The arms of a lifting brush head swing on, and come to rest against, plain bearings that must run wet and without grease. Measured outward from the arm's inner face, where a 1 mm shim on the hull's fixed bracket, open 16.4 mm wide round the sleeve's flange, backs both arm and bearing, the arm is 4.76 mm thick and has a 20.4 mm hole for one bearing and a straight stop edge for another; a fixed steel sleeve of 12 mm outside diameter ends at 7 mm, its 16 mm flange at 0.6 mm, and on the sleeve's end sits an M8 screw head, 14 mm across and 4.4 high, which must keep the bearing on while the bearing keeps the arm on. Each carries up to about 210 N at rest and more in knocks, over a swing of 10 degrees; 1,200 are needed a year.

The bearing turns between a steel sleeve and an aluminium arm, in water. Acetal slides dry, hardly swells and turns quickly from bar.

The journal is 20 mm in diameter and 5.16 long, so the 4.76 mm arm has 0.4 mm of side play and can't be pinched when the screw is tight. In the arm's hole 210 N would give 210 / (20 × 4.76) = 2.2 MPa. On the straight stop edge the contact is narrower and the pressure higher, so wear shows there first.

A disc of 46 mm, 10 thick, keeps the arm on.

The bore has three steps. The first, 16.4 mm wide and 0.8 deep, clears the sleeve's flange. The running bore is 12.2 mm and 6 long, and sees about 2.9 MPa. The last, 15 mm wide, sinks the screw head.

The shoulder under that head lies at 6.8 mm, while the sleeve ends at 7. The screw therefore clamps steel only, and the bush keeps 0.2 mm of play and stays free to turn.

The part in build123d (millimetres):

```python
"""Pivot bush."""

from functools import cache
from build123d import *

T_BRACKET = 4.76
PIVOT_D, DISC_D, DISC_T, SHIM_T, PIVOT_PLAY = 20, 46, 10, 1, 0.4
PIN_SLEEVE_D = 12
PIN_SLEEVE_L = 8
PIN_FLANGE_D, PIN_FLANGE_T = 16, 1.6  # a sleeve stands on its flange, which spans the bracket's slot


def outline(points):
    """A sketch through (x, y) or (x, y, corner radius)."""
    if sum(a[0] * b[1] - a[1] * b[0] for a, b in zip(points, [*points[1:], points[0]])) < 0:
        points = points[::-1]
    with BuildSketch() as sketch:
        Polygon(*[p[:2] for p in points], align=None)
        for x, y, r in (p for p in points if len(p) == 3):
            fillet(sketch.vertices().sort_by_distance((x, y, 0))[0], r)
    return sketch.sketch


def spin(points, plane=Plane.XY, mode=Mode.ADD):
    """A half section of (radius, height) revolved about the plane's normal."""
    section = Plane(plane.origin, x_dir=plane.x_dir, z_dir=-plane.y_dir)
    revolve(section * outline(points), Axis(plane.origin, plane.z_dir), mode=mode)


def contour(steps, edge, sign=1):
    """The (radius, z) corners of (diameter, length) steps from z = 0; sign -1 for a bore. Proud corners are chamfered, those of grooves and low steps not."""
    size = [sign * d / 2 for d, _ in steps]
    groove = lambda k: 0 < k < len(size) - 1 and size[k] < min(size[k - 1], size[k + 1]) and steps[k][1] <= 12
    points, z = [], 0
    for k, (d, length) in enumerate(steps):
        for other, end, way in ((k - 1, z, 1), (k + 1, z + length, -1)):
            drop = size[k] - size[other] if 0 <= other < len(size) else 2 * edge
            c = min(edge, drop / 2, length / 3) if drop >= 0.5 and d and not groove(other) else 0
            if 0 < drop < 0.05:  # a bearing's seat rises from the shaft by a ramp
                points.append((d / 2, end + way))
            else:
                points += ([(d / 2 - sign * c, end), (d / 2, end + way * c)] if c else [(d / 2, end)])[::way]
        z += length
    return points


def turned(outside, bore=None, edge=0.5):
    """The lathe work of a round piece that stands on z = 0."""
    length = sum(step[1] for step in outside)
    spin(contour(outside, edge) + contour(bore or [(0, length)], edge, -1)[::-1])


BUSH_SEAT = PIN_SLEEVE_L - SHIM_T - 0.2  # the screw clamps the steel sleeve, and the bush turns on it
BUSH_RECESS = PIN_FLANGE_T - SHIM_T + 0.2  # clears the sleeve's flange
PIVOT_BUSH = dict(outside=[(PIVOT_D, T_BRACKET + PIVOT_PLAY), (DISC_D, DISC_T)],
                  bore=[(PIN_FLANGE_D + PIVOT_PLAY, BUSH_RECESS), (PIN_SLEEVE_D + 0.2, BUSH_SEAT - BUSH_RECESS), (15, T_BRACKET + PIVOT_PLAY + DISC_T - BUSH_SEAT)], edge=0.3)


@cache
def make_pivot_bush():
    with BuildPart() as part:
        turned(**PIVOT_BUSH)
    return part.part


result = make_pivot_bush()
```
